A soft clip that guides a ribbon cable stands on top of a perforated beam of a classroom robot, and this small part joins the two. With z = 0 on the plane between them, the beam lies from −0.1 to −7.9 mm and has a 4.85 mm bore with 6.2 × 0.8 mm counterbores at both ends; the clip lies from 0.1 to 7.9 mm and has a cross-shaped socket that narrows at mid-height to 4.70 mm over the arm tips and 1.72 mm across each arm, recessed by 0.4 mm at both ends. Pupils fit and remove both by hand, with 40 N at most and many times over; 300,000 are needed a year.

Two different holes call for two different ends. Below, a hollow pin 4.8 mm across is split by a slot 1.4 mm wide and 6.7 mm long. Its 5.3 mm lips catch the far shoulder of the beam, and each leg moves only (5.3 − 4.85) / 2 = 0.23 mm to pass the bore. The lips' backs slope at 45°, so a pull closes them again.

Above, a cross 4.78 mm over the tips with 1.8 mm arms is 0.08 mm larger than the soft socket at its narrowest, which gives the grip. It ends at 7.7 mm, inside the clip, and its last 0.4 mm tapers to lead in. A 5.9 mm collar sits in the beam's counterbore and stops the pin, and a solid floor there joins the hollow end to the cross.

Acetal springs back and slides well. The part is injection moulded lying down, with a core from the split end.

The model, in FreeCAD:

```python
"""Axle pin."""

import math

import FreeCAD as App
import Part
from FreeCAD import Vector

M = 8  # module
PLAY = 0.1  # every face stands back from the grid by this
THICK = M - 2 * PLAY
SINK_H = 0.8
GRIP = THICK - SINK_H  # from a hole's mouth to the shoulder that a pin's lips catch
PIN_D, PIN_BORE, COLLAR_D, LIP_D, RIDGE_D = 4.8, 3.1, 5.9, 5.3, 4.9
SLOT_W, SLOT_L, PIN_TIP = 1.4, 6.7, M - 0.15
LIP_Z = PLAY + GRIP - 0.02
AXLE_D = 4.78
AXLE_ARM = 1.8
DRAFT = 0.6
SLOPE = math.tan(math.radians(DRAFT))

ORIGIN = Vector(0, 0, 0)
X_AXIS = Vector(1, 0, 0)
Z_AXIS = Vector(0, 0, 1)


def turned(points):
    """A solid of revolution about z from (radius, z) points."""
    corners = [Vector(r, 0, z) for r, z in points]
    profile = Part.Face(Part.makePolygon(corners + corners[:1]))
    return profile.revolve(ORIGIN, Z_AXIS, 360)


def cross(z, across, arm):
    """The outline of a cross with round ends and 0.3 fillets in its inner corners."""
    r, h, fillet = across / 2, arm / 2, 0.3
    end = math.sqrt(r**2 - h**2)
    near = h + fillet
    mid = near - fillet / math.sqrt(2)
    quarter = [(end, -h), (r, 0), (end, h), (near, h), (mid, mid), (h, near), (h, end)]
    edges = []
    for angle in (0, 90, 180, 270):
        turn = App.Rotation(Z_AXIS, angle)
        p = [turn.multVec(Vector(x, y, z)) for x, y in quarter]
        edges += [
            Part.Arc(p[0], p[1], p[2]).toShape(),
            Part.LineSegment(p[2], p[3]).toShape(),
            Part.Arc(p[3], p[4], p[5]).toShape(),
            Part.LineSegment(p[5], p[6]).toShape(),
        ]
    return Part.Wire(edges)


def cross_core(z0, z1, grow, across=AXLE_D, arm=AXLE_ARM):
    """A cross section straight up to z0, then growing by this much a side up to z1."""
    straight = Part.Face(cross(0, across, arm)).extrude(Vector(0, 0, z0))
    end = Part.makeLoft([cross(z0, across, arm), cross(z1, across + 2 * grow, arm + 2 * grow)], True, True)
    return straight.fuse(end)


def pin_slot():
    root, wide = PIN_TIP - SLOT_L + SLOT_W / 2, SLOT_W / 2 + SLOT_L * SLOPE
    y = -COLLAR_D / 2
    right, left = Vector(SLOT_W / 2, y, root), Vector(-SLOT_W / 2, y, root)
    sides = Part.makePolygon([right, Vector(wide, y, root + SLOT_L), Vector(-wide, y, root + SLOT_L), left])
    bottom = Part.Arc(left, Vector(0, y, root - SLOT_W / 2), right).toShape()
    return Part.Face(Part.Wire(sides.Edges + [bottom])).extrude(Vector(0, COLLAR_D, 0))


def lips(across, z, tip):
    """Two crescents, each the pin's own circle moved out along x, so that closed legs fit the bore.
    From z they rise at 45 degrees, which lets a pull close the legs; toward tip they lead in."""
    r, barb = PIN_D / 2, (across - PIN_D) / 2
    lip = turned([(0, z - 0.1), (r - barb - 0.1, z - 0.1), (r, z + barb), (r, z + barb + 0.06), (r - barb - 0.05, tip), (0, tip)])
    lip = lip.translated(Vector(-barb, 0, 0))
    # the half turn keeps both seams inside the pin
    return [lip, lip.rotated(ORIGIN, Z_AXIS, 180)]


def ridge():
    """A bar across the pin that stands out of it at both ends."""
    r, h, z = RIDGE_D / 2, 0.4, 2
    x = math.sqrt(r**2 - h**2)
    outline = Part.Wire([
        Part.Arc(Vector(x, -h, z), Vector(r, 0, z), Vector(x, h, z)).toShape(),
        Part.LineSegment(Vector(x, h, z), Vector(-x, h, z)).toShape(),
        Part.Arc(Vector(-x, h, z), Vector(-r, 0, z), Vector(-x, -h, z)).toShape(),
        Part.LineSegment(Vector(-x, -h, z), Vector(x, -h, z)).toShape(),
    ])
    return Part.Face(outline).extrude(Vector(0, 0, M / 2))


def pin_end():
    """A split, lipped pin along +z with a collar at its closed end; its legs bend along x."""
    crest = LIP_Z + (LIP_D - PIN_D) / 2 + 0.03
    body = Part.makeCylinder(PIN_D / 2, crest)
    collar = Part.makeCylinder(COLLAR_D / 2, SINK_H + 0.05)
    body = body.multiFuse(lips(LIP_D, LIP_Z, PIN_TIP) + [ridge(), collar])
    radius = PIN_BORE / 2 - 0.06
    bore = Part.makeCone(radius + SINK_H * SLOPE, radius + PIN_TIP * SLOPE, PIN_TIP - SINK_H, Vector(0, 0, SINK_H))
    return body.cut(bore).cut(pin_slot())


pin = pin_end().rotated(ORIGIN, X_AXIS, 180)
pin = pin.fuse(cross_core(M - 0.7, M - 0.3, -0.3)).removeSplitter()

result = pin
Part.show(result)
```
